- Holds a sliding aluminium bridge, 5 mm thick, at any height on a face plate. One at each side of the bridge; the welder sets them by hand.
- Datum: the axis of an M6 stud that stands in the face plate.
- The bridge's edge runs 9 mm from that axis.
- A hand knob on the stud presses the clamp down, with about 1 N m.
- A 4 mm pin in the plate, 3 mm toward the bridge and 17 mm along its edge, is there to stop the clamp from turning. It lies on opposite hands at the two sides.
- Together the two must hold 120 N along the bridge's edge.
- Both finishes are anodised and should not be scored.
- 400 a year.

One part should serve both sides, so it has a pin hole on each hand and uses one of them.

At 1 N m the M6 stud pulls with about 1/(0.2 × 0.006) = 830 N. The clamp works as a lever: the heel bears 7.5 mm behind the stud, and the toe 11.5 mm in front. That puts 830 × 7.5/19 = 330 N on the bridge. With friction of 0.15 on both faces, each clamp holds 99 N, against the 60 N asked.

To make sure that only toe and heel touch, the underside between them is relieved by 0.5 mm. The toe is 5 mm thick and overlaps the bridge by 5 mm; the whole clamp is 10 mm high and 42 mm long. I mill it from brass, which is softer than the anodised skins and cuts quickly.

The model, in FreeCAD:

```python
"""Toe clamp."""

import FreeCAD as App
import Part
from FreeCAD import Vector

CLEARANCE = {2: 2.4, 3: 3.4, 4: 4.5, 5: 5.5, 6: 6.6}
BRIDGE_T = 5
TOE_CLAMP_H = 10
TOE_PIN = (-3, 17)


def flipped(points):
    return [(x, -y) for x, y in points]


def bores(z, points, diameter, depth):
    return [Part.makeCylinder(diameter / 2, depth, Vector(x, y, z - depth)) for x, y in points]


def box(xs, ys, zs):
    return Part.makeBox(xs[1] - xs[0], ys[1] - ys[0], zs[1] - zs[0], Vector(xs[0], ys[0], zs[0]))


def outline(*corners, height):
    """A polygon of corners (x, y) or (x, y, radius), counter-clockwise."""
    points = [Vector(corner[0], corner[1], 0) for corner in corners]
    solid = Part.Face(Part.makePolygon(points + points[:1])).extrude(Vector(0, 0, height))
    for x, y, radius in (corner for corner in corners if len(corner) == 3):
        middle = Vector(x, y, height / 2)
        solid = solid.makeFillet(radius, [e for e in solid.Edges if e.CenterOfMass.distanceToPoint(middle) < 1e-4])
    return solid


def make_toe_clamp():
    """About its stud; the toe lies on the bridge toward -x and the heel on the face plate."""
    clamp = outline(
        *[(x, y, 1) for x, y in ((-14, -18), (-11, -21), (0, -21), (9, -11), (9, 11), (0, 21), (-11, 21), (-14, 18))],
        height=TOE_CLAMP_H,
    )
    clamp = clamp.cut(box((-15, -8.7), (-22, 22), (0, BRIDGE_T)))
    clamp = clamp.cut(box((-15, 6), (-22, 22), (0, 0.5)))
    clamp = clamp.cut(bores(TOE_CLAMP_H, [(0, 0)], CLEARANCE[6], TOE_CLAMP_H))
    clamp = clamp.cut(bores(TOE_CLAMP_H, [TOE_PIN, *flipped([TOE_PIN])], 4.2, TOE_CLAMP_H))
    return clamp.removeSplitter()


result = make_toe_clamp()
Part.show(result)
```
